A landing skid has to be joined at its middle to the lower end of a drone's leg, at a right angle. The skid is a 14 mm tube that runs through unbroken; the leg is a 22 mm tube with 1 mm walls, whose end lies 14 mm from the skid's axis. Both are bonded, and 3 mm spring pins stop them from turning: one through the skid at its middle, one through the leg 28 mm from the skid's axis, both square to the plane of the two tubes. On landing the ground pushes with up to 108 N, at 26° to the leg, and when one end of the skid touches first, it acts 213 mm to one side of the leg, which makes 23 N m. The joint is lifted with the leg on every flight and meets wet grass and grit. Yearly quantity: 6,000.

Two crossing sockets in one light piece make a natural moulding. Glass-filled nylon is strong enough, doesn't rust and bonds to both tubes.

The skid's sleeve is 32 mm long, more than twice the tube's diameter. An off-centre landing of 23 N m then presses on the bond with about 10 MPa at the sleeve's ends. The wall there is 1.7 mm thick and carries about 40 MPa round the tube; damp glass-filled nylon bears about 100 MPa. The bore is 14.1 mm in the middle and opens slightly to both ends, so the cores draw out each way.

The leg's socket has an outside diameter of 26 mm and holds the tube over 28 mm, from a shoulder 14 mm from the skid's axis to a chamfered mouth at 42 mm. Inside the shoulder the bore continues toward the skid, which saves weight and thins the floor between the tubes to about 2 mm. A corner about 5 mm thick remains on each side of the skid's bore and may sink or hold a void as it cools, so the first mouldings should be cut open there.

The two moulded bores widen toward their mouths and leave each tube free to tilt by about 0.75° either way, so the skid could end up 1.5° out of square with the leg. A fixture must therefore hold the two tubes square while the bond sets. Both pin holes are drilled after moulding in one jig, so the leg's pin sets the skid at the right turn about the leg.

The model, in build123d:

```python
"""Tee. The skid runs along z, the leg along x."""

from collections import namedtuple
from math import radians, tan
from build123d import *

UP = (Align.CENTER, Align.CENTER, Align.MIN)
PITCH = {2.5: 0.45, 3: 0.5, 4: 0.7}  # ISO 261 coarse threads
DRAFT = 1
BORE_DRAFT = 0.55
EDGE = 0.3  # lead-in chamfer
Bore = namedtuple("Bore", "at along d depth kind lead_in", defaults=["drilled", False])  # kind: drilled, reamed, tapped (through), blind (tapped)


def slope(length, angle=DRAFT):
    return length * tan(radians(angle))


def mouth(floor, end, d):
    """Drafted bore for a bonded tube, from its chamfered mouth to its floor, as (along, radius)."""
    r = d / 2 + BOND
    wide = r + slope(end - floor, BORE_DRAFT)
    return [(end, 0), (end, wide + EDGE), (end - 2 * EDGE, wide), (floor, r)]


BOND = 0.05
LEG_D = 22
SKID_D = 14
SOCKET_R = 13
CROSS_PIN_D = 3
TEE_PIN_X = 28
TEE_HALF, TEE_R, TEE_FLOOR, TEE_MOUTH = 16, 9.2, 14, 42


def drill(holes):
    """Cuts holes into the part that is being built. Threads stand at their major diameter."""
    for hole in holes:
        with Locations(Plane(hole.at, z_dir=hole.along)):
            Cylinder(hole.d / 2, hole.depth, align=UP, mode=Mode.SUBTRACT)
            if hole.kind == "blind":
                Cylinder((hole.d - PITCH[hole.d]) / 2, hole.depth + 3 * PITCH[hole.d], align=UP, mode=Mode.SUBTRACT)
            if hole.lead_in:
                Cone(hole.d / 2 + EDGE, hole.d / 2 - EDGE, 2 * EDGE, align=UP, mode=Mode.SUBTRACT)


def outline(points, plane=Plane.XY, radius=0):
    """A closed outline on a plane, with its corners rounded."""
    with BuildSketch(plane) as sketch:
        Polygon(*points, align=None)
        if radius:
            fillet(sketch.vertices(), radius)
    return sketch.sketch


def cross_hole(x, z, r):
    """For a spring pin, along y through a round piece of radius r."""
    return Bore((x, r, z), (0, -1, 0), CROSS_PIN_D, 2 * r + 1)


TEE_BORE = [(TEE_R, 0), *mouth(TEE_FLOOR, TEE_MOUTH, LEG_D), (TEE_FLOOR, LEG_D / 2 - 1), (TEE_R, LEG_D / 2 - 2)]
TEE_HOLES = [cross_hole(0, 0, TEE_R), cross_hole(TEE_PIN_X, 0, SOCKET_R)]
drilled = True

bore = SKID_D / 2 + BOND
with BuildPart() as part:
    revolve(outline([(0, -TEE_HALF), (TEE_R - slope(TEE_HALF), -TEE_HALF), (TEE_R, 0), (TEE_R - slope(TEE_HALF), TEE_HALF), (0, TEE_HALF)], Plane.YZ))
    revolve(outline([(2, 0), (TEE_MOUTH, 0), (TEE_MOUTH, SOCKET_R), (TEE_FLOOR - 2, SOCKET_R), (2, 7)]), Axis.X)
    revolve(outline(TEE_BORE), Axis.X, mode=Mode.SUBTRACT)
    revolve(outline([(0, -TEE_HALF), (bore + slope(TEE_HALF, BORE_DRAFT), -TEE_HALF), (bore, 0), (bore + slope(TEE_HALF, BORE_DRAFT), TEE_HALF), (0, TEE_HALF)],
                    Plane.YZ), mode=Mode.SUBTRACT)
    if drilled:
        drill(TEE_HOLES)

result = part.part
```
